In a walking toy, one part makes the legs swing in opposition and each arm swing against its leg. It turns 5.7 degrees each way about a vertical axis. Heights are from its thigh joints.

- Thighs: slots 6.15 mm wide, 25.6 mm either side of the axis, at 0.
- Arm cranks: forks 4.15 mm wide, tilted 17 degrees, 37.2 mm either side, at +74.8.
- Bearings: 6.15 mm bores at -6.4 to -3.6 and +10.9 to +12.5; a 3.95 mm slot at +67.4 to +70.8.
- End stops, fore and aft: sloping faces 6.4 mm from the axis plane at 15 mm out, and 5.5 mm at 22 mm out.
- A gear case fills the space above +70.8, up to 30.3 mm to one side.
- Each arm resists with 1 N at its fork. The torso leans on each thigh slot with 5 N.
- 100,000 a year.

Twist decides the material. Two arms at 1 N and 37.2 mm put 75 N·mm into the upright stem, which is 3.4 × 7.2 mm. Over 50 mm, glass-filled nylon winds up 75 × 50/(2,500 × 66) = 0.023 rad, or 1.3 degrees of the 5.7. ABS would lose about 4 degrees, and the arms would hardly move.

Balls of 6 and 4 mm run in the slots, since thighs and cranks turn about other axes than the rocker. The cross bar between the lower balls is widest at the middle, 15 mm, where the torso's push bends it most. Its flanks slope so that they land flat on the stops. Above, the fork spreads under the gear case and rises outside it.

Everything lies about one plane, so the mould parts through the balls and journals without slides. The stem is round only in its bearings; elsewhere it is rectangular, with draft.

The part in CadQuery (millimetres):

```python
"""Rocker. Its lower balls lie in the thighs above the hip axis, its upper ones in the cranks below the shoulders: each arm swings against its leg.

z is up along the rocker's axis, and z = 0 lies 198.5 mm below the centres of the lower balls, from which the brief counts its heights.
"""

import math
import cadquery as cq


def sin(angle):
    return math.sin(math.radians(angle))


def cos(angle):
    return math.cos(math.radians(angle))


def tan(angle):
    return math.tan(math.radians(angle))


def polar(centre, radius, angle):
    return centre[0] + radius * cos(angle), centre[1] + radius * sin(angle)


def bearing(start, end):
    return math.degrees(math.atan2(end[1] - start[1], end[0] - start[0]))


DRAFT = 1.5
HIP = (0, 189)
ROCKER_FOOT, HIP_BALL = (25.6, HIP[1] + 9.5), 6  # (x, z) and size of the ball in the thigh
WAIST_FLANGE_Z = (209, 211)
JOURNAL = 6
ROCKER_TIP = 3.8
ROCKER_NECK = 5
ROCKER_BAR, ROCKER_DEPTH, ROCKER_FORK_Z = 3.4, 3.6, 254
ROCKER_FLANK = [(4, 7.5), (22, 3.4)]  # (x, y) of the cross bar's side
SHOULDER, SHOULDER_TILT = (41.3, 0, 284), 17
CRANK_X = -7
CRANK_RADIUS = 9
CRANK_BALL = 4
ROCKER_TOP = (SHOULDER[0] + CRANK_X * cos(SHOULDER_TILT) + CRANK_RADIUS * sin(SHOULDER_TILT),
              SHOULDER[2] + CRANK_X * sin(SHOULDER_TILT) - CRANK_RADIUS * cos(SHOULDER_TILT))
NECK_FLOOR = 269.3


def outline(points, y, inset=0):
    """A closed wire at y round clockwise corners (x, z, radius), its sides drawn in by inset."""
    corners, marks, edges = [cq.Vector(x, y, z) for x, z, _ in points], [], []
    for k, corner in enumerate(corners):
        back = (corners[k - 1] - corner).normalized()
        on = (corners[(k + 1) % len(corners)] - corner).normalized()
        half = math.degrees(back.getAngle(on)) / 2
        convex = math.copysign(1, on.cross(back).y)
        middle = (back + on).normalized()
        corner = corner + middle * (convex * inset / sin(half))
        if not points[k][2]:
            marks.append([corner])
            continue
        radius = points[k][2] - convex * inset
        setback = radius / tan(half)
        marks.append([corner + back * setback, corner + middle * (radius / sin(half) - radius), corner + on * setback])
    for mark, following in zip(marks, [*marks[1:], marks[0]]):
        if len(mark) == 3:
            edges.append(cq.Edge.makeThreePointArc(*mark))
        edges.append(cq.Edge.makeLine(mark[-1], following[0]))
    return cq.Wire.assembleEdges(edges)


def rod(d, start, end):
    """A round pin of diameter d on the rocker's axis."""
    return cq.Workplane("XY", origin=(0, 0, start)).circle(d / 2).extrude(end - start)


def groove(points, width):
    """The outline of a band along a line of corners (a, b, radius)."""
    def edge(line):
        ways = [bearing(p, q) for p, q in zip(line, line[1:])]
        means = [ways[0], *(a + ((b - a + 180) % 360 - 180) / 2 for a, b in zip(ways, ways[1:])), ways[-1]]
        return [(*polar(p, width / 2, way + 90), (*p, 0)[2]) for p, way in zip(line, means)]
    return edge(points) + edge(points[::-1])


(foot_x, foot_z), (top_x, top_z), half = ROCKER_FOOT, ROCKER_TOP, ROCKER_BAR / 2
arms = groove([(-top_x + 4.6, top_z), (-top_x + 4, top_z - 8, 3), (-12, ROCKER_FORK_Z, 20), (12, ROCKER_FORK_Z, 20), (top_x - 4, top_z - 8, 3),
               (top_x - 4.6, top_z)], ROCKER_BAR)
waist = WAIST_FLANGE_Z[1]
stem = [(foot_z - 3.3, waist - 2.4), (waist + 0.05, NECK_FLOOR - 5)]

arm_depth = ROCKER_DEPTH - 1
part = cq.Workplane(
    obj=cq.Solid.makeLoft([outline(arms, 0), outline(arms, arm_depth, arm_depth * tan(DRAFT))], True)
).mirror("XZ", union=True)

for low, high in stem:
    part = part.union(
        cq.Workplane("XZ", origin=(0, 0, (low + high) / 2))
        .rect(ROCKER_BAR, high - low)
        .extrude(ROCKER_DEPTH, taper=DRAFT, both=True)
    )

(end_x, end_y), (flank_x, flank_y) = ROCKER_FLANK
cross_bar = (
    cq.Workplane("XZ", origin=(0, 0, foot_z))
    .rect(2 * (foot_x - 3.2), 2 * half)
    .workplane(offset=flank_y)
    .rect(2 * flank_x, 2 * (half - 0.06))
    .workplane(offset=end_y - flank_y)
    .rect(2 * end_x, 2 * (half - 0.15))
    .loft(ruled=True)
    .mirror("XZ", union=True)
)
part = (
    part.union(cross_bar)
    .union(rod(JOURNAL, foot_z - 6.4, foot_z - 3.1))
    .union(rod(JOURNAL, waist - 2.8, waist + 0.6))
    .union(rod(ROCKER_TIP, NECK_FLOOR - 7, NECK_FLOOR - 0.4))
)

for side in (1, -1):
    part = part.union(
        cq.Workplane("YZ", origin=(side * foot_x, 0, foot_z)).circle(ROCKER_NECK / 2).extrude(-side * 9)
    )
    part = part.union(cq.Workplane(obj=cq.Solid.makeCylinder(
        1.35, 5, cq.Vector(side * top_x, 0, top_z), cq.Vector(-side * cos(SHOULDER_TILT), 0, -sin(SHOULDER_TILT)))))
    for x, z, d in ((*ROCKER_FOOT, HIP_BALL), (*ROCKER_TOP, CRANK_BALL)):
        part = part.union(cq.Workplane("XY", origin=(side * x, 0, z)).sphere(d / 2))

result = part
```
